At up to 42,000 rpm this shaft carries the rotor of a small brushless motor in two ball bearings of 1.5 mm bore and 1.2 mm width. From the shaft's tail end, the bearings begin at 1.0 and 7.6 mm. Between them sits the rotor magnet, 4 mm in bore, gripped from 2.4 to 7.2 mm. A sensing magnet, 0.5 mm thick, goes on the tail, and its poles must line up with the rotor's. A pinion, 1.5 mm long, is bonded on at 9.8 mm. It passes 17.4 mN m at stall, and its teeth push sideways with 12 N at 10.45 mm. 3,000 a year.

The bearings fix the journals at 1.5 mm, so the steel has to suit them. The pinion overhangs the middle of the front bearing by 2.25 mm, and 12 × 2.25 / 0.33 = 82 MPa of bending reverses at every turn. Stainless 420, hardened to about 50 HRC, takes that, and the journals are ground after hardening.

The middle swells to a hub of 3.96 mm, which leaves 0.04 mm for adhesive in the magnet. Collars of 2.2 mm on both sides of it bear on the bearings' inner rings only. The front one stops 0.05 mm short as end play.

Adhesive alone would let the parts be set at any angle. Three flats, all on the same side and milled in one holding, prevent that: 0.55 mm from the axis for sensing magnet and pinion, and 1.7 mm on the hub. They line up the poles of both magnets and drive the pinion.

The part in CadQuery (millimetres):

```python
"""Rotor shaft."""

import cadquery as cq

LEAD_IN = 0.2
END_PLAY = 0.05
MAGNET_BORE = 4
MAGNET_L = 4.8
MOTOR_BEARING = (1.5, 4, 1.2)
FRONT_BEARING_Z, REAR_BEARING_Z = 11.2, 4.6
SHAFT_Z, SHAFT_TOP, SHAFT_COLLAR_D, SHAFT_COLLAR, GLUE_GAP = 3.6, 14.9, 2.2, 0.2, 0.04
SHAFT_FLAT, HUB_FLAT = 0.55, 1.7  # from the axis: the flats drive the pinion and clock both magnets alike
TAIL_MAGNET_T = 0.5
MOTOR_PINION_L = 1.5
MAGNET_Z = REAR_BEARING_Z + MOTOR_BEARING[2] + SHAFT_COLLAR


def half_section(points):
    """The section of a turned piece from (diameter, z) points."""
    return cq.Workplane("XZ").polyline([(d / 2, z) for d, z in points]).close()


def shaft_blank():
    """Outside of the rotor shaft from its tail: two journals, two collars and the magnet's hub."""
    journal, hub, edge = MOTOR_BEARING[0], MAGNET_BORE - GLUE_GAP, 0.1
    rear, front = REAR_BEARING_Z + MOTOR_BEARING[2], FRONT_BEARING_Z - END_PLAY
    points = [(journal - 2 * edge, SHAFT_Z), (journal, SHAFT_Z + edge), (journal, rear), (SHAFT_COLLAR_D, rear), (SHAFT_COLLAR_D, MAGNET_Z), (hub, MAGNET_Z),
              (hub, MAGNET_Z + MAGNET_L - LEAD_IN), (hub - 2 * LEAD_IN, MAGNET_Z + MAGNET_L), (SHAFT_COLLAR_D, MAGNET_Z + MAGNET_L), (SHAFT_COLLAR_D, front), (journal, front),
              (journal, SHAFT_TOP - edge), (journal - 2 * edge, SHAFT_TOP)]
    return [(d, z - SHAFT_Z) for d, z in points]


SHAFT_FLATS = [  # from the axis, from z, to z: for the sensing magnet, the rotor magnet and the pinion
    (SHAFT_FLAT, 0, TAIL_MAGNET_T), (HUB_FLAT, MAGNET_Z - SHAFT_Z, MAGNET_Z + MAGNET_L - SHAFT_Z), (SHAFT_FLAT, SHAFT_TOP - MOTOR_PINION_L - SHAFT_Z, SHAFT_TOP - SHAFT_Z)]

part = half_section([(0, 0), *shaft_blank(), (0, SHAFT_TOP - SHAFT_Z)]).revolve(360, (0, 0, 0), (0, 1, 0))
for flat, start, end in SHAFT_FLATS:
    part = part.cut(
        cq.Workplane("XY", origin=(flat, 0, start))
        .box(MAGNET_BORE, MAGNET_BORE, end - start, centered=(False, True, False))
    )

result = part
```
